This is the pump chamber of a soap dispenser. Heights count from the top of the neck, whose bore is 18.4 mm.

- **Clamping:** a gasket 1 mm thick when squeezed lies on the neck; a collar with a 16.9 mm hole presses down at +2.3.
- **Cap:** it snaps over at +5.6 (recess 15.9 mm, groove 16.6 mm), has a 13.55 mm plug, and 36 teeth pointing down from +7.6 to +6.6.
- **Piston:** lips of 12.45 mm at −4.4 and −9.6 travel 19 mm down. Air must reach the cup only when they are down.
- **Spring:** 10.2 mm outside, standing at −47.3, up to 18.7 N.
- **Inlet:** a 4 mm ball, which a 3.2 mm finger holds shut with its centre at −50.5.
- **Suction tube:** 5 mm outside, its top at −53.

A hard push brings 100 N down through the cap. Make 300,000 yearly, for wet use.

A stepped PP tube, injection moulded, holds all of these on one axis. The bore is 12.3 mm with only 0.1 degree of draft, so the lips stay evenly tight; a polished core forms it with no parting line. A 1.4 mm vent at −7 lies between the lips at rest and opens above them when they go down.

The flange is 22 mm across and 1.3 mm thick. Above it a bead 0.35 mm high, with a steep underside, holds the cap, and 36 notches stop it turning.

Lower down, a 10.7 mm well guides the spring. The ball sits on a cone of 35 degrees to the axis above a 2.8 mm throat. Three ribs guide it, and their nibs, 3.7 mm across, let it snap in and then lift 1.5 mm. The tube's socket is 4.9 mm, 0.1 mm tight, with a low ring that bites.

CAD program (FreeCAD, mm):

```python
"""Housing."""

import FreeCAD as App
import Part
from FreeCAD import Vector
from math import radians, sin, sqrt, tan

DRAFT = 0.6
PRESS_FIT, HOLD_RING_H = 0.1, 0.15  # on the diameter; each press fit also has a ring
FLANK = 30  # of the ring's ramps, to the axis
ROOT_R = 0.4  # of inside corners
GASKET_GAP = 1
BARREL_D, BARREL_Z, SOCKET_D, SOCKET_Z = 15.2, -37, 7, -61.5
WELL_D, WELL_Z, WELL_RIBS, WELL_RIB_D, WELL_RIB_T = 12.5, -48.5, 8, 13.6, 1
FLANGE_D, FLANGE_TOP, GASKET_SEAT_D, GASKET_SEAT_Z = 22, 2.3, 15.5, -1.5
SPIGOT_D, SPIGOT_BORE, SPIGOT_TOP, BARB_Z, BARB_H = 15.9, 13.5, 7.6, 5.6, 0.35
TEETH, TEETH_Z = 36, 6.6  # pointed, so that the retaining cap finds its own place and then cannot turn
MOUTH_Z, BORE_D, BORE_TOP, BORE_Z, BORE_DRAFT = -0.8, 12.3, -2.5, -34, 0.1  # the bore comes finished off a polished core
VENT_D, VENT_Z = 1.4, -7  # between the piston ring's lips at rest
WELL_BORE, WELL_TOP, WELL_FLOOR, CAGE_D, CAGE_BORE = 10.7, -36, -47.3, 8.6, 6.2
THROAT_D, THROAT_Z, SEAT_ANGLE, SOCKET_TOP = 2.8, -52, 35, -53
SOCKET_GRIP, SOCKET_RING_H = 2.8, 0.1  # the ring bites into the dip tube
NIBS, NIB_BORE, NIB_RIB_BORE, NIB_W = 3, 3.7, 4.2, 1.2
BALL_D, BALL_LIFT = 4, 1.5
TUBE_D = 5


def slope(height, angle=DRAFT):
    return abs(height) * tan(radians(angle))


BALL_Z = THROAT_Z - THROAT_D / 2 / tan(radians(SEAT_ANGLE)) + BALL_D / 2 / sin(radians(SEAT_ANGLE))


def polygon(points):
    """A flat face from its corners."""
    return Part.Face(Part.makePolygon(points + points[:1]))


def spun(*points):
    """A ring or disc about z, from the corners (radius, height) of its section."""
    section = polygon([Vector(r, 0, z) for r, z in points])
    return section.revolve(Vector(0, 0, 0), Vector(0, 0, 1), 360)


def post(d, start, end, draft=DRAFT):
    """A round post or core, d across at start, that narrows toward end by the draft."""
    return spun((0, start), (d / 2, start), (d / 2 - slope(end - start, draft), end), (0, end))


def block(length, width, height, draft=DRAFT):
    """A block centred on the origin, length by width at z = 0, that narrows toward height by the draft."""
    x, y, s = length / 2, width / 2, slope(height, draft)
    wedge = Part.makeWedge(-x, 0, -y, s - y, s - x, x, abs(height), y, y - s, x - s)
    return wedge.rotated(Vector(0, 0, 0), Vector(1, 0, 0), 90 if height > 0 else -90)


def around(shape, count):
    """Copies of the shape, evenly spaced about z."""
    return [shape.rotated(Vector(0, 0, 0), Vector(0, 0, 1), 360 * k / count) for k in range(count)]


def hold_ring(d, z, height=HOLD_RING_H):
    """A low ring on the diameter d, with a ramp on both sides; a negative height points inward."""
    crest, foot, land = d / 2 + height, d / 2 - height / 8, 0.15
    half = land + abs(crest - foot) / tan(radians(FLANK))
    return spun((foot, z - half), (crest, z - land), (crest, z + land), (foot, z + half))


def rim(part, z):
    """The round edges at height z."""
    return [e for e in part.Edges if isinstance(e.Curve, Part.Circle) and abs(e.Curve.Center.z - z) < 1e-4]


def spigot():
    """The housing's top with its snap bead: a long lead-in above, a steep flank below."""
    r = SPIGOT_D / 2
    return spun(
        (0, FLANGE_TOP),
        (r, FLANGE_TOP),
        (r, BARB_Z - 0.4),
        (r + BARB_H, BARB_Z - 0.2),
        (r + BARB_H, BARB_Z + 0.2),
        (r, BARB_Z + 1.2),
        (r - 0.05, SPIGOT_TOP),
        (0, SPIGOT_TOP),
    )


def teeth():
    """Wedges all round the spigot's top: cut from the housing, added to the retaining cap."""
    inner, outer = SPIGOT_BORE / 2 - BARB_H, SPIGOT_D / 2 + BARB_H
    half = slope(outer, 180 / TEETH)
    wedge = polygon([
        Vector(inner, 0, TEETH_Z),
        Vector(inner, half, SPIGOT_TOP),
        Vector(inner, -half, SPIGOT_TOP),
    ]).extrude(Vector(outer - inner, 0, 0))
    return around(wedge, TEETH)


def chamber():
    """The housing's inside above the ball's cage: mouth, bore and spring well."""
    mouth = [(SPIGOT_BORE / 2, SPIGOT_TOP), (SPIGOT_BORE / 2 - slope(SPIGOT_TOP - MOUTH_Z, 1), MOUTH_Z)]
    bore = [(BORE_D / 2, BORE_TOP), (BORE_D / 2 - slope(BORE_TOP - BORE_Z, BORE_DRAFT), BORE_Z)]
    well = [(WELL_BORE / 2, WELL_TOP), (WELL_BORE / 2 - slope(WELL_TOP - WELL_FLOOR), WELL_FLOOR)]
    return spun((0, SPIGOT_TOP), *mouth, *bore, *well, (0, WELL_FLOOR))


seat_top = THROAT_Z + (CAGE_BORE - THROAT_D) / 2 / tan(radians(SEAT_ANGLE))
nib_z = BALL_Z + BALL_LIFT + sqrt(BALL_D**2 - NIB_BORE**2) / 2
guide, nib, back = NIB_RIB_BORE / 2, NIB_BORE / 2, (CAGE_BORE + CAGE_D) / 4

housing = spigot().multiFuse([
    post(FLANGE_D, GASKET_GAP, FLANGE_TOP),
    post(GASKET_SEAT_D, GASKET_GAP, GASKET_SEAT_Z),
    post(BARREL_D, GASKET_SEAT_Z, BARREL_Z, 0.8),
    post(WELL_D, BARREL_Z, WELL_Z),
    post(CAGE_D, WELL_Z, SOCKET_TOP, 4),
    post(SOCKET_D, SOCKET_TOP, SOCKET_Z),
]).removeSplitter()
for step in (WELL_Z, SOCKET_TOP):
    root = min(rim(housing, step), key=lambda e: e.Curve.Radius)
    housing = housing.makeFillet(ROOT_R, [root])

well_rib = block(WELL_RIB_D - WELL_D, WELL_RIB_T, WELL_Z - BARREL_Z + 1)
well_ribs = around(well_rib.translated(Vector(WELL_D / 2, 0, BARREL_Z)), WELL_RIBS)
housing = housing.multiFuse(well_ribs).removeSplitter().cut(chamber()).cut(teeth())

# Ball seat and tube socket
seat = spun(
    (0, WELL_FLOOR),
    (CAGE_BORE / 2 + 0.1, WELL_FLOOR),
    (CAGE_BORE / 2, seat_top),
    (THROAT_D / 2, THROAT_Z),
    (THROAT_D / 2 - slope(THROAT_Z - SOCKET_TOP, 2), SOCKET_TOP),
    (0, SOCKET_TOP),
)
housing = (
    housing.cut(seat)
    .cut(post(TUBE_D - PRESS_FIT, SOCKET_TOP, SOCKET_TOP - SOCKET_GRIP, 0))
    .cut(post(TUBE_D - PRESS_FIT, SOCKET_TOP - SOCKET_GRIP, SOCKET_Z, -1.5))
    .fuse(hold_ring(TUBE_D - PRESS_FIT, SOCKET_TOP - SOCKET_GRIP / 2, -SOCKET_RING_H))
)

# Ribs guide the ball, and their nibs limit its lift
rib = polygon([
    Vector(back, -NIB_W, WELL_FLOOR),
    Vector(guide, -NIB_W, WELL_FLOOR),
    Vector(nib, -NIB_W, nib_z + 0.3),
    Vector(nib, -NIB_W, nib_z),
    Vector(guide, -NIB_W, nib_z - 0.7),
    Vector(guide, -NIB_W, THROAT_Z + 0.6),
    Vector(back, -NIB_W, THROAT_Z + 0.6),
]).extrude(Vector(0, 2 * NIB_W, 0))
rib = rib.common(block(CAGE_D, NIB_W, WELL_FLOOR - THROAT_Z, 1).translated(Vector(0, 0, THROAT_Z)))
housing = housing.multiFuse(around(rib, NIBS)).removeSplitter()

vent = Part.makeCylinder(VENT_D / 2, BARREL_D, Vector(0, 0, VENT_Z), Vector(1, 0, 0))
housing = housing.cut(vent)

result = housing
Part.show(result)
```
